- What it does: closes a round hand opening in the side of a robot arm's elbow.
- Mating face: a milled aluminium rim, 128 mm outside and 96 mm inside, with four M4 threads on a 114 mm circle, evenly spaced. The threads are 8 mm deep.
- Between them lies a flat 1 mm rubber gasket, 128 mm outside and 100 mm inside.
- Load: someone leaning a hand on the middle, 200 N.
- Surroundings: card dust and wiping down, IP54. It must match the white arm.
- Removed at services by a fitter with one hex key; 150 a year.

A flat rim needs only a flat disc. Laser-cut 5052 sheet needs no tool, does not rust where the paint chips, and is tumbled to take the sharp edge off before painting.

The hand load sets the thickness. Taken as a disc resting on the screw circle, 2 mm of aluminium gives by about 0.6 mm under 200 N and springs back.

The disc is 132 mm across, so it stands 2 mm over the rim all round. Its four 4.5 mm holes leave nearly 7 mm of metal to the edge. There is no boss, fold or pilot: the screws place it well enough, and it fits in any of four positions.

The model, in CadQuery:

```python
"""Service cover."""

import cadquery as cq

SHEET_T = 2
SERVICE_D = 128
CLEAR = {3: 3.4, 4: 4.5, 5: 5.5, 6: 6.6, 8: 9, 10: 11, 12: 13.5, 16: 18}

thickness = SHEET_T

result = (
    cq.Workplane("XY")
    .circle((SERVICE_D + 2 * SHEET_T) / 2)
    .polarArray((SERVICE_D - 14) / 2, 45, 360, 4)
    .circle(CLEAR[4] / 2)
    .extrude(thickness)
)
```
